A prosthetic climbing hook, 150 a year and under 80 g, joins a pivot to a tip. From the pivot, with y leaning back 17 degrees at mid tilt, the tip's end is at (80, 37) mm and gets 0.52 kN along x and 0.86 kN along y; the tip has a 6.4 mm slot with a seat at y = 57 up to x = 77.9, two No. 8-32 screws at (67, 64), and grooves in its cheeks, 8.75 mm over both, with upper walls at y = 60.3. The pivot is a 6.46 mm axle in a 7.45 mm clevis, between washers 0.5 mm thick with 10.2 mm bores; the clevis floor, 13.6 mm from the axle, must stop the tilt beyond 10 degrees each way, within 10.2 mm of the centre, nylon No. 10-32 screws should shorten it, and 14 size 110 O-rings give grip on wet rock.

A flat plate of 6.35 mm fits clevis and tip alike. By plain bending, the worst section is the shank's neck under the rings, 15.6 mm wide: 64 N m / 244 mm³ plus the pull gives 270 MPa. The tight curve inside the elbow raises the peak to about 405 MPa. Grade 2 titanium, with a yield of 275 MPa, would begin to yield there, and steel would weigh 113 g. Ti-6Al-4V yields at 828 MPa, twice the peak, and weighs about 65 g. The frame is milled from thicker plate, which leaves metal for tenons and spigots.

The heel is cut to stop at 14 degrees each way. A 2.5 mm radius ends its rear land 9.7 mm from the centre, inside the limit. Two tapped holes there take the nylon screws. Low spigots, 10 mm across, carry the washers into the clevis.

The rings sit on necks with 1.5 mm rounded edges, and an 8.5 mm radius leads round the inside of the elbow. At the nose, a 2.8 mm land and a tenon on each face, 5.6 by 3 by 1.1 mm, hold the tip against turning and spare its screws.

CAD program (CadQuery, mm):

```python
"""Frame."""

from math import acos, cos, radians, sin, tan
import cadquery as cq

BREAK = 0.3  # lead-in of the bores
STOP_D = 4.83
TIP_SCREW_D = 4.17
PLATE_T, PLATE_CHAMFER = 6.35, 0.3
SHANK_LEAN = 17
SHANK_FOOT_W, SHANK_TOP_W = 25.2, 17
HEEL_DROP, TOE_R = 11.8, 1.2
HEEL_R = 2.5  # ends the heel's rear land 9.7 from the centre, where the clevis floor may still be loaded
SPIGOT_D, SPIGOT_H = 10, 0.35  # one on each face carries a washer into the clevis
ELBOW_START, ELBOW_END_X = 63.7, 21.5
ELBOW_INNER_R = 8.5  # between and under the rings; its 405 MPa under 1 kN are under half the yield of grade 5
ELBOW_HOLE, ELBOW_HOLE_D = (13.5, 59.8), 3.6
ARM_BOTTOM, ARM_TOP = 53.1, 69.3
RECESS_R = 5.3
TOOTH_X, TOOTH_W, TOOTH_Y = 43.8, 2.5, 48.1
NOSE_X, NOSE_END_X, NOSE_RECESS = 63.8, 76.8, 0.3
NOSE_Y, NOSE_LAND, NOSE_RELIEF_R = 57, 2.8, 8
TENON_X, TENON_TOP, TENON_L, TENON_W, TENON_H = 61.6, 60.3, 5.6, 3, 1.1
TENON_R, TENON_LEAD = 0.3, 1.7
STOP_OFFSET, STOP_TAP_DEPTH, STOP_DRILL_D, STOP_DRILL_DEPTH = 6, 7.6, 4.1, 9
SHANK_SEAT, SHANK_NECK_W, SHANK_RINGS, SHANK_CORD = 43, 15.6, 6, 2.4
ARM_SEATS, ARM_NECK_W, ARM_RINGS, ARM_CORD = (26.4, 50.9), 15, 4, 2.5
NECK_R, RUN_OUT_R, SHANK_RUN_OUT_R = 1.5, 1.5, 5  # the necks keep the plate's thickness, with round edges and run-outs
TIP_FRONT = 86
TIP_TOP = 69.5
TIP_SLOPE_X, TIP_SLOPE_Y = 73.1, 55.5
TIP_SCREW = (67, 64)
FLANGE_T = 1.8
PIVOT_H = 15.4
PIVOT_D = 6.5
TILT = 14  # each way from upright


def turned(x, y, angle):
    """A point turned counter-clockwise about the origin."""
    a = radians(angle)
    return x * cos(a) - y * sin(a), x * sin(a) + y * cos(a)


def on_shank(across, along):
    return turned(across, along, -SHANK_LEAN)


def underside(thickness):
    """Workplane at the lower face of a plate centred on z = 0."""
    return cq.Workplane("XY", origin=(0, 0, -thickness / 2))


ARM_MIDDLE = (ARM_TOP + ARM_BOTTOM) / 2


def inner_corner(across, y):
    """Where a line along the shank meets a line along the arm."""
    return across / cos(radians(SHANK_LEAN)) + y * tan(radians(SHANK_LEAN)), y


def frame_plate():
    foot, top = SHANK_FOOT_W / 2, SHANK_TOP_W / 2
    floor, lean = PIVOT_H - FLANGE_T, radians(TILT)
    toe = on_shank(foot, (foot * sin(lean) - floor) / cos(lean))
    heel = turned(-foot * cos(lean), -floor, -SHANK_LEAN - TILT)
    lands = [on_shank(side * (floor - HEEL_DROP * cos(lean)) / sin(lean), -HEEL_DROP) for side in (1, -1)]
    inner, tooth = inner_corner(top, ARM_BOTTOM), (TOOTH_X, TOOTH_Y)
    recess = (ARM_SEATS[0] + ARM_RINGS * ARM_CORD, ARM_BOTTOM)
    crest, slope = TIP_SLOPE_X - NOSE_RECESS, (TIP_TOP - TIP_SLOPE_Y) / (TIP_FRONT - TIP_SLOPE_X)
    land, chin = (NOSE_END_X - NOSE_LAND, NOSE_Y), (NOSE_X, ARM_BOTTOM)
    plate = (
        underside(PLATE_T)
        .polyline([
            recess, inner, on_shank(top, SHANK_SEAT), on_shank(foot, 0), toe, *lands, heel, on_shank(-foot, 0),
            on_shank(-top, SHANK_SEAT), on_shank(-top, ELBOW_START), (ELBOW_END_X, ARM_TOP), (crest, ARM_TOP),
            (NOSE_END_X, ARM_TOP - (NOSE_END_X - crest) * slope), (NOSE_END_X, NOSE_Y), land,
        ])
        .radiusArc(chin, -NOSE_RELIEF_R)
        .lineTo(ARM_SEATS[1], ARM_BOTTOM)
        .lineTo(TOOTH_X + TOOTH_W, TOOTH_Y)
        .lineTo(*tooth)
        .radiusArc(recess, -RECESS_R)
        .close()
        .extrude(PLATE_T)
    )
    for corner, radius in ((toe, TOE_R), (heel, HEEL_R), (inner, ELBOW_INNER_R)):
        plate = plate.edges(cq.selectors.NearestToPointSelector((*corner, 0))).fillet(radius)
    return plate.faces("<Z or >Z").edges().chamfer(PLATE_CHAMFER)


def neck_cuts():
    """The cuts that form the necks; the last runs round the inside of the elbow, where a shoulder would start a crack."""
    across = SHANK_NECK_W / 2 + RUN_OUT_R
    arm_across = ARM_NECK_W / 2 + RUN_OUT_R

    def run_out(side):
        """The wide arc by which the shank's neck starts, gentler than the other run-outs."""
        r, angle = SHANK_RUN_OUT_R - RUN_OUT_R, acos(1 - (SHANK_TOP_W - SHANK_NECK_W) / 2 / SHANK_RUN_OUT_R)
        along = SHANK_SEAT + SHANK_RUN_OUT_R * sin(angle)
        return (
            underside(PLATE_T)
            .moveTo(*on_shank(-side * (across + r * (1 - cos(angle))), along - r * sin(angle)))
            .radiusArc(on_shank(-side * across, along), -side * r)
        )

    arm_slots = (
        underside(PLATE_T)
        .pushPoints([
            (x + ARM_RINGS * ARM_CORD / 2, ARM_MIDDLE + side * arm_across)
            for x, side in ((ARM_SEATS[0], 1), (ARM_SEATS[1], 1), (ARM_SEATS[1], -1))
        ])
        .slot2D((ARM_RINGS - 1) * ARM_CORD + 2 * RUN_OUT_R, 2 * RUN_OUT_R)
        .extrude(PLATE_T)
    )
    back = (
        run_out(1)
        .lineTo(*on_shank(-across, SHANK_SEAT + (SHANK_RINGS - 0.5) * SHANK_CORD))
        .offset2D(RUN_OUT_R)
        .extrude(PLATE_T)
    )

    x, y = inner_corner(across, ARM_MIDDLE - arm_across)
    bend_r = ELBOW_INNER_R - RUN_OUT_R
    setback = bend_r * tan(radians(90 - SHANK_LEAN) / 2)
    dx, dy = on_shank(0, setback)
    front = (
        run_out(-1)
        .lineTo(x - dx, y - dy)
        .radiusArc((x + setback, y), bend_r)
        .lineTo(ARM_SEATS[0] + (ARM_RINGS - 0.5) * ARM_CORD, y)
        .offset2D(RUN_OUT_R)
        .extrude(PLATE_T)
    )
    return arm_slots, back, front


def tenon():
    """A level upper edge that bears the tip, and a bevel at the front that leads it into its groove."""
    front, bottom = TENON_X + TENON_L, TENON_TOP - TENON_W
    height = PLATE_T + 2 * TENON_H
    return (
        underside(height)
        .polyline([
            (TENON_X, TENON_TOP), (TENON_X, bottom), (front - TENON_LEAD, bottom),
            (front, bottom + TENON_LEAD), (front, TENON_TOP),
        ])
        .close()
        .extrude(height)
        .edges("|Z")
        .fillet(TENON_R)
    )


def necked_plate():
    plate = underside(PLATE_T).circle(2 * NOSE_END_X).extrude(PLATE_T)
    for cut in neck_cuts():
        plate = plate.cut(cut)
    # every edge but the plate's own rim
    return plate.faces("|Z").edges().filter(lambda e: e.Length() < 2 * NOSE_END_X).fillet(NECK_R)


spigot_t = PLATE_T + 2 * SPIGOT_H
frame = (
    frame_plate()
    .intersect(necked_plate())
    .union(underside(spigot_t).circle(SPIGOT_D / 2).extrude(spigot_t))
)

for middle, diameter, thickness in (((0, 0), PIVOT_D, spigot_t), (ELBOW_HOLE, ELBOW_HOLE_D, PLATE_T)):
    for side in (1, -1):
        face = cq.Plane(origin=(*middle, side * thickness / 2), xDir=(1, 0, 0), normal=(0, 0, side))
        frame = frame.copyWorkplane(cq.Workplane(face)).cskHole(diameter, diameter + 2 * BREAK, 90)

frame = (
    frame.union(tenon())
    .copyWorkplane(cq.Workplane("XY", origin=(*TIP_SCREW, PLATE_T / 2)))
    .hole(TIP_SCREW_D)
)

heel_plane = cq.Plane(origin=(*on_shank(0, -HEEL_DROP), 0), xDir=(*on_shank(1, 0), 0), normal=(*on_shank(0, -1), 0))
stops = [(-STOP_OFFSET, 0), (STOP_OFFSET, 0)]
frame = (
    frame.copyWorkplane(cq.Workplane(heel_plane))
    .pushPoints(stops)
    .hole(STOP_D, STOP_TAP_DEPTH)
    .pushPoints(stops)
    .hole(STOP_DRILL_D, STOP_DRILL_DEPTH)
)

result = frame
```
